A suspension arm on a small AGV swings on a pin that overhangs the frame's side plate. This part steadies the pin's inner end. Datum: the pin's axis.

- Pin: 25 mm, hardened, horizontal across the vehicle. It must neither turn nor slide. On top it has a flat 7 mm wide and 2 mm deep, centred 6.35 mm from its inner end.
- Support: the front face of a vertical steel cross plate, 51 mm behind the axis, reaching from 39 mm below the axis to 77 above.
- The side plate, which shares the pin, has its middle 30 mm further out. The two holes must line up once the frame is welded.
- Load: the arm's 3.5 kN acts 48 mm outside the side plate's middle, because its wheel stands further out, so the inner end presses down with 5.6 kN.
- Dry indoor use; 600 a year.

This is a short bracket in bending: 5.6 kN at 51 mm gives 286 N m at the cross plate. A tongue of 12.7 mm S355 plate, 44 mm high, has a section modulus of 12.7 × 44²/6 = 4,098 mm³, so the root sees 70 MPa.

The outline is a 44 mm circle round the pin, run straight back to the plate. That leaves 9.5 mm of steel round the hole and a full-height edge to weld. It is laser-cut, with the hole left small. After welding, the hole is reamed in line with the side plate's, because separate finished holes would not stay aligned.

The thickness also puts the middle of the lug over the pin's flat when the pin's end is flush with the inner face. An M6 hole drops from the top edge to the pin there, and its set screw stops both turning and sliding.

CAD program (build123d, mm):

```python
"""Pivot lug. It stands on the rear plate, and holds the inner end of a rocker pin."""

from build123d import *

T13 = 12.7
LEAD = 0.5  # lead-in chamfer
WHEEL_D = 170
PIVOT = (135, WHEEL_D / 2)
PIVOT_LUG_R = 22
SHAFT_D = 25
SHAFT_SEAT = SHAFT_D + 0.03
REAR_X = 186


def outline(points, radius=0):
    """A polygon with rounded corners; a third number on a point is its own radius."""
    with BuildSketch(mode=Mode.PRIVATE) as sketch:
        with BuildLine():
            Polyline(*(p[:2] for p in points), close=True)
        make_face()
        for p in points:
            if r := (p[2] if len(p) > 2 else radius):
                fillet(sketch.vertices().sort_by_distance((*p[:2], 0))[0], r)
    face = sketch.face()
    return face if face.normal_at().Z > 0 else -face


def turned(profile):
    """A solid of revolution about z from points (radius, z)."""
    with BuildPart(mode=Mode.PRIVATE) as part:
        with BuildSketch(Plane.XZ):
            add(outline(profile))
        revolve(axis=Axis.Z)
    return part.part


def seats(d, points, t):
    """The rooms of reamed holes through a plate, with a lead-in on each face."""
    seat = turned([(0, 0), (d / 2 + LEAD, 0), (d / 2, LEAD), (d / 2, t - LEAD), (d / 2 + LEAD, t), (0, t)])
    return [Pos(x, y) * seat for x, y in points]


def facing(at, way, x_dir=None):
    """The place whose z axis points along way."""
    return Location(Plane(origin=at, x_dir=x_dir or ((0, 1, 0) if abs(way[0]) > 0.9 else (1, 0, 0)), z_dir=way))


with BuildPart() as lug:
    with BuildSketch():
        Circle(PIVOT_LUG_R)
        Rectangle(REAR_X - PIVOT[0], 2 * PIVOT_LUG_R, align=(Align.MIN, Align.CENTER))
    extrude(amount=T13)
    add(seats(SHAFT_SEAT, [(0, 0)], T13), mode=Mode.SUBTRACT)
    with Locations(facing((0, PIVOT_LUG_R, T13 / 2), (0, 1, 0))):  # set screw of the pin
        Hole(3, PIVOT_LUG_R)

result = lug.part
```
